- Stores spin for turning a small satellite: at least 1.3 mN m s at 25,000 rpm.
- It rides on a bought flat motor, 12 mm across and 7 mm long, whose 2 mm shaft ends 11 mm above the mounting face.
- The motor's leads, 0.4 mm thick, leave flat along the mounting face.
- A plate lies 10 mm from the shaft's axis, and another spinning wheel begins 14 mm above the mounting face.
- It must stay on the shaft at 42 g, and come off again for a motor change.
- Vacuum; three a year.

Spin per gram is best with the mass far out, and the motor fills the middle anyway. So the wheel is a cup turned over the motor. Phosphor bronze is dense, and rim, hollow and bore are cut in one chucking, which keeps them concentric at 25,000 rpm.

At 17.7 mm diameter it clears the plate by 1.15 mm. The 14.5 mm hollow leaves 1.25 mm round the motor, and 10 mm of length ends flush with the shaft while leaving 1 mm below for the leads. Inertia is 5.8e-7 kg m²; times 2618 rad/s that is 1.5 mN m s.

The 3.2 mm web takes two M1.6 set screws. They face each other, so they keep the balance. The wheel weighs about 11 g, a pull of 5 N at 42 g. The outer 3.5 mm of each screw hole is opened to 1.8 mm, so only the inner part needs tapping.

The model, in CadQuery:

```python
"""Flywheel. z = 0 is the cup's open edge, 1 mm above the motor's mounting face; z points to the shaft's end."""

import cadquery as cq

WHEEL_D = 17.7
WHEEL_L = 10
WHEEL_BORE = 14.5
WHEEL_WEB = 3.2
GRUB = 1.6
GRUB_BORE = (1.8, 3.5)
MOTOR_SHAFT = 2

r, bore, web = WHEEL_D / 2, WHEEL_BORE / 2, WHEEL_L - WHEEL_WEB
wheel = (
    cq.Workplane("XZ")
    .polyline([(bore, 0), (r - 0.3, 0), (r, 0.3), (r, WHEEL_L - 0.3), (r - 0.3, WHEEL_L), (MOTOR_SHAFT / 2, WHEEL_L), (MOTOR_SHAFT / 2, web), (bore, web)])
    .close()
    .revolve(360, (0, 0, 0), (0, 1, 0))
)

# two set screws, opposed to keep the balance
grub_z = WHEEL_L - WHEEL_WEB / 2
wheel = wheel.cut(cq.Workplane("YZ", origin=(0, 0, grub_z)).circle(GRUB / 2).extrude(WHEEL_D, both=True))
grub_bore_d, grub_bore_depth = GRUB_BORE
for side in (-1, 1):
    grub_bore = (
        cq.Workplane("YZ", origin=(side * (r - grub_bore_depth), 0, grub_z))
        .circle(grub_bore_d / 2)
        .extrude(side * r)
    )
    wheel = wheel.cut(grub_bore)

result = wheel
```
